Can you design the piece between a crank and the force sensor on it? The sensor's threads don't match the crank's holes, and both must sit on one axis without turning.

Angles count from the crank's outward direction, anticlockwise as seen from the sensor's side, radii from the handle's axis.

- Crank, 10 mm thick, behind: 10 H7 bore; M4 × 16 countersunk screws from its back on a 34 mm circle, at 60, 180 and 300 degrees; a 3.1 mm dowel hole, 4.5 mm deep, at 90 degrees and radius 10.
- Sensor, 45 mm round, in front: 10 H7 bore; M3 threads, 6.5 mm deep, on a 36 mm circle at 0, 120 and 240 degrees; a 3.1 mm dowel hole, 4.5 mm deep, at 90 degrees and radius 10.

The sensor goes on first, before the crank. A hand's yank brings 45 N and 3.5 N m. After a stop or a loss of power the crank sinks, and its handle lands on the bench with 6 N m on the sensor. Indoor use, two a year.

Both faces need a pilot on the same axis, so the piece is turned from 6061-T6, then drilled. It is a disc of 45 mm, flush with the sensor, with a 9.97 mm pilot 2 mm long on each side.

The two sets of screws alternate every 60 degrees. Three M3 screws go in from the crank's side into the sensor. Their heads are countersunk, so the crank lies flat over them. Three through threads then take the M4 screws from the crank.

Thickness is 8 mm. The M4 screws reach 6 mm into it and stop short of the sensor, and M3 × 12 screws still get 4 mm into the sensor's threads.

One 3 mm dowel runs right through, at radius 10, into both neighbours. It stops rotation on either side, and since both outer holes are blind it can't work out.

At the screws' circle, the yank's 3.5 N m makes about 130 N on one M3, and the landing's 6 N m about 220 N, which is still little.

The part in build123d (millimetres):

```python
"""Inner adapter."""

import math
from build123d import *

CLEAR = {3: 3.4, 4: 4.5, 5: 5.5}
SINK = {3: 6.9, 4: 9.6, 5: 11.4}  # countersinks for ISO 10642
LEAD_IN = 0.5  # chamfer of the pilots' ends
EDGE = 0.3  # broken edge
SLIP = 0.03  # comes off a pilot that slides into an H7 bore
DOWEL_D = 3
SENSOR_D = 45
ADAPTER_T = 8
SENSOR_PCD = 36
PILOT_D, PILOT_L = 10, 2
ADAPTER_PCD, BASE_PIN_R = 34, 10
BASE_SCREWS, CRANK_SCREWS, BASE_PIN = 0, 60, 90  # angle of each first hole
UP = (Align.CENTER, Align.CENTER, Align.MIN)
FLIP = Rot(180, 0, 0)


def ring_of(pcd, count, start):
    return [(pcd / 2 * math.cos(a), pcd / 2 * math.sin(a)) for a in (math.radians(start + 360 * i / count) for i in range(count))]


def sunk(d):
    """A countersunk clearance hole under each current location."""
    CounterSinkHole(CLEAR[d] / 2, SINK[d] / 2, counter_sink_angle=90)


with BuildPart() as adapter:
    with Locations((0, 0, -PILOT_L)):
        Cylinder((PILOT_D - SLIP) / 2, ADAPTER_T + 2 * PILOT_L, align=UP)
    chamfer(adapter.edges().filter_by(GeomType.CIRCLE), LEAD_IN)
    Cylinder(SENSOR_D / 2, ADAPTER_T, align=UP)
    chamfer(adapter.edges().filter_by(GeomType.CIRCLE).sort_by(SortBy.RADIUS)[-2:], EDGE)
    with PolarLocations(ADAPTER_PCD / 2, 3, CRANK_SCREWS):
        Hole(4 / 2)
    with PolarLocations(BASE_PIN_R, 1, BASE_PIN):
        Hole(DOWEL_D / 2)
    with Locations(*[Pos(x, y) * FLIP for x, y in ring_of(SENSOR_PCD, 3, BASE_SCREWS)]):
        sunk(3)

result = adapter.part
```
